Two hinged doors close the front of a laser cutter. Above the doorway, each door's foam strip needs something on the cabinet's wall to shut against, so that no stray laser light gets out over the top.

- The shut door's inner face stands 18.5 mm in front of the steel wall.
- The foam is stuck to the door: 10 mm wide, 6 mm thick when free, and to be squeezed to 4 mm. It pushes with less than 4 N.
- Near the hinges stands an upright seal, 10 mm wide, whose top has to be capped. Measured from its inner edge, a light trap on the doors begins 280 mm in.
- Switch magnets on the doors begin 11 mm above the doorway's upper edge.
- The wall is painted after this piece is on.
- Each machine has one over each door: 600 a year.

Of the 18.5 mm between wall and door, foam should fill only 4. Steel has to close the other 14.5 mm, and that is the height of this angle.

Its leg stands on the wall, flush with the doorway's edge, and stops light that comes out of the opening. Its flange turns upward, away from the opening, and is 10 mm wide like the foam. That keeps it 1 mm clear of the switch magnets.

The length is 289 mm: 10 mm to cap the upright seal, and 279 mm inward, which stops 1 mm before the light trap.

The foam's 4 N asks for no strength, so 1.5 mm DC01 will do, laser-cut, folded once and stitch-welded to the wall. The angle is the same from both ends, so one piece serves the left and the right door.

The model, in OpenSCAD:

```openscad
// Door lip. z runs from the wall toward the door, y upward from the doorway's edge, and x along the piece from its middle.

$fn = 96;

function both(half, mid = 0) = [mid - half, mid + half];

SKIN = 1.5;
CLAD = 20;  // from the wall to the doors' outer face
MID_X = 52;  // middle of the doorway, from the middle of the machine
DOORWAY_X = both(258, MID_X);
DOOR_SEAM = 79;
DOOR_GAP = 3;
DOOR_W = 323;
PIVOT = 7;
DOOR_X = [-PIVOT, DOOR_W - PIVOT];  // a door's datum is its hinge line
// soft open-cell foam strip
SEAL_W = 10;
SEAL_T = 6;
SEAL_SQUEEZE = 1 / 3;
LIP_DEEP = CLAD - SKIN - SEAL_T * (1 - SEAL_SQUEEZE);
JAMB_X = DOORWAY_X[0] - (DOOR_SEAM - DOOR_GAP / 2 - DOOR_X[1]);  // from a hinge line to the inner edge of the upright seal

length = DOOR_X[1] - 3 * SKIN - JAMB_X + SEAL_W;

// Points on an arc about centre c, from angle a to angle b.
function arc(c, r, a, b) =
    let (steps = ceil($fn / 4))
    [for (i = [0 : steps]) let (w = a + (b - a) * i / steps) c + r * [cos(w), sin(w)]];

// Sheet t thick, bent from a flange w wide into a leg h high, with inside radius t.
module bent(w, h, t) {
    centre = [2 * t, h - 2 * t];
    polygon(concat(
        [[w, h]],
        arc(centre, 2 * t, 90, 180),
        [[0, 0], [t, 0]],
        arc(centre, t, 180, 90),
        [[w, h - t]]
    ));
}

rotate([90, 0, 90])
    linear_extrude(length, center = true)
        bent(SEAL_W, LIP_DEEP, SKIN);
```
